The upper shell of a drone gimbal's quick release closes over a socket board and hangs from the airframe. Datum: pan axis, z = 0 at the board's top.

- Airframe above: four M2.5 screws at x, y = ±10.
- Plate below: octagon, 44 mm over flats, one flat at 0°; takes three M2 cap screws from above at radius 11.5, at 90°, 210° and 330°.
- Sockets, one a flat, width×height: 0° 8×6.8; 45° 10.75×4.25; 90° 7.5×2.9; 135° 6.5×2.9; 180° 6×3.7; 225° 14.5×4.25; 270° 8.6×5.4; 315° 8.25×4.25. They are soldered before this part goes on.
- The 135° socket reaches in to radius 14.4, those at 45°, 225° and 315° to 17.3.
- An alignment mark at 152°.
- Load: 98 N pull, or 20 N sideways 116 mm below the airframe.
- Dry, 0 to 40 °C; 500 a year.

Eight different openings and threaded bosses in a shallow shell suit milling from 6061-T6; 500 a year would not repay a die. Two bosses run into the posts at 210° and 330°, with centres 4.25 mm apart. Plain circles would leave sharp upright corners there, which no end mill can cut, so these corners have a 1.6 mm radius, just over that of a 3 mm cutter.

The part is 8.3 mm high. The tallest socket, 6.8 mm with 0.2 play, leaves 1.3 mm above it, and walls and roof are 1.2 mm. All windows are open at the bottom, so the shell drops over the soldered sockets.

Three posts, 5.8 mm across, stand on the board and clamp it to the plate. Their 4.1 mm counterbores are 2.2 mm deep and sink the M2 heads below the airframe face.

Four 5 mm bosses give the M2.5 threads 3.9 mm of depth. They end 4.4 mm above the board, 1.5 mm clear of the socket at 135°. Their holes go right through, so a screw that reaches in more than 5.4 mm presses on that socket; the airframe's screws must reach in 4.5 mm at most. The side load makes 20 × 0.116 = 2.3 N m, or 58 N on each of two screws 20 mm from the other pair.

The mark is a 1.6 mm dot, 0.4 mm deep, beside the 135° window.

The model, in CadQuery:

```python
"""Port block. The board's top, z = 0 in the brief, is at z = 41.7 here."""

import math
import cadquery as cq

WALL = 1.2
CORNER = 1.6  # inside corners between boss and post, for a 3 mm cutter
CLEAR = {1.6: 1.8, 2: 2.2, 2.5: 2.7}


def polar(r, angle):
    return r * math.cos(math.radians(angle)), r * math.sin(math.radians(angle))


TWIST = 30
DOT_D = 1.6
DOT_ANGLE = 182
DOT_DEPTH = 0.4
INDEX_Z = 43.5  # height of the alignment dot's middle
BLOCK_FLATS, BLOCK_CORNER, BLOCK_Z, BLOCK_SPLIT = 44, 3, (39.9, 50), 41.7
BLOCK_SCREW_R, BLOCK_SCREW_ANGLES, BLOCK_POST_R, BLOCK_BORE_D, BLOCK_BORE_DEPTH = 11.5, (90, 210, 330), 2.9, 4.1, 2.2
MOUNT_SQUARE, MOUNT_BOSS_R, MOUNT_DEPTH = 20, 2.5, 3.9  # four M2.5 for the airframe


class Port:
    def __init__(self, angle, mouth, width, height, depth):
        self.angle = angle
        self.mouth = mouth
        self.width = width
        self.height = height
        self.depth = depth


GH_MOUTH = 21.35
AUX = Port(225, GH_MOUTH, 14.5, 4.25, 4.05)  # JST GH, 9 ways
SATELLITE = Port(180, 22.6, 6, 3.7, 6)  # JST ZH, 3 ways, through-hole
RECEIVER = Port(270, 21.9, 8.6, 5.4, 8.5)  # 2 x 3 pins at 2.54
CAN = Port(315, GH_MOUTH, 8.25, 4.25, 4.05)  # JST GH, 4 ways
POWER = Port(0, 21.9, 8, 6.8, 7)  # CLIK-Mate 2.0, 2 ways
SERIAL = Port(45, GH_MOUTH, 10.75, 4.25, 4.05)  # JST GH, 6 ways
USB = Port(90, 21.8, 7.5, 2.9, 5)  # micro USB B
HDMI = Port(135, 21.9, 6.5, 2.9, 7.5)  # micro HDMI (type D)
PORTS = [AUX, SATELLITE, RECEIVER, CAN, POWER, SERIAL, USB, HDMI]
PORT_PLAY = 0.2


def level(z):
    return cq.Workplane("XY", origin=(0, 0, z))


def around(r, angles):
    return [polar(r, a) for a in angles]


def octagon(flats, r, z0, z1):
    corners = around(flats / 2 / math.cos(math.radians(22.5)), [22.5 + 45 * i for i in range(8)])
    return level(z0).polyline(corners).close().extrude(z1 - z0).edges("|Z").fillet(r)


BLOCK_SCREWS = around(BLOCK_SCREW_R, BLOCK_SCREW_ANGLES)
MOUNT_HOLES = [(x * MOUNT_SQUARE / 2, y * MOUNT_SQUARE / 2) for x, y in ((1, 1), (-1, 1), (-1, -1), (1, -1))]


def radial(angle, r, z):
    """The plane at r from the pan axis that faces along angle; its y is up."""
    return cq.Plane(origin=(*polar(r, angle), z), xDir=(*polar(1, angle + 90), 0), normal=(*polar(1, angle), 0))


INDEX_PLANE = radial(HDMI.angle, BLOCK_FLATS / 2, INDEX_Z)
INDEX_AT = (BLOCK_FLATS / 2 * math.tan(math.radians(DOT_ANGLE - TWIST - HDMI.angle)), 0)


def port_window(port):
    return (
        cq.Workplane("XY", origin=(BLOCK_FLATS / 2, 0, BLOCK_SPLIT))
        .box(8, port.width + 2 * PORT_PLAY, port.height + PORT_PLAY, centered=(True, True, False))
        .rotate((0, 0, 0), (0, 0, 1), port.angle)
    )


def joined_boss(hole, screw, z0, z1):
    """A boss that runs into a post, with the inside corners rounded."""
    boss, post = cq.Vector(*hole), cq.Vector(*screw)
    gap = (post - boss).Length
    along = (post - boss).normalized()
    across = cq.Vector(-along.y, along.x)

    # centres of the two corner arcs
    boss_reach, post_reach = MOUNT_BOSS_R + CORNER, BLOCK_POST_R + CORNER
    a = (gap**2 + boss_reach**2 - post_reach**2) / (2 * gap)
    h = math.sqrt(boss_reach**2 - a**2)
    left = boss + along * a + across * h
    right = boss + along * a - across * h

    def toward(centre, target, r):
        return centre + (target - centre).normalized() * r

    start = toward(boss, right, MOUNT_BOSS_R)
    return (
        level(z0)
        .moveTo(start.x, start.y)
        .threePointArc(boss - along * MOUNT_BOSS_R, toward(boss, left, MOUNT_BOSS_R))
        .threePointArc(left - across * CORNER, toward(post, left, BLOCK_POST_R))
        .threePointArc(post + along * BLOCK_POST_R, toward(post, right, BLOCK_POST_R))
        .threePointArc(right + across * CORNER, start)
        .close()
        .extrude(z1 - z0)
    )


roof = BLOCK_Z[1] - WALL
block = octagon(BLOCK_FLATS, BLOCK_CORNER, BLOCK_SPLIT, BLOCK_Z[1]).cut(
    octagon(BLOCK_FLATS - 2 * WALL, BLOCK_CORNER - WALL, BLOCK_SPLIT, roof)
)
for port in PORTS:
    block = block.cut(port_window(port))

posts = level(BLOCK_SPLIT).pushPoints(BLOCK_SCREWS).circle(BLOCK_POST_R).extrude(roof - BLOCK_SPLIT)

# two bosses stand alone, the other two run into their posts
boss_z = BLOCK_Z[1] - MOUNT_DEPTH
bosses = level(boss_z).pushPoints(MOUNT_HOLES[:2]).circle(MOUNT_BOSS_R).extrude(roof - boss_z)

block = block.union(posts).union(bosses)
for hole, screw in zip(MOUNT_HOLES[2:], BLOCK_SCREWS[1:]):
    block = block.union(joined_boss(hole, screw, boss_z, roof))

block = (
    block.faces(">Z")
    .workplane(origin=(0, 0, 0))
    .pushPoints(MOUNT_HOLES)
    .hole(2.5, MOUNT_DEPTH)
    .faces(">Z")
    .workplane(origin=(0, 0, 0))
    .pushPoints(BLOCK_SCREWS)
    .cboreHole(CLEAR[2], BLOCK_BORE_D, BLOCK_BORE_DEPTH)
    .cut(cq.Workplane(INDEX_PLANE).pushPoints([INDEX_AT]).circle(DOT_D / 2).extrude(-DOT_DEPTH))
)

result = block
```
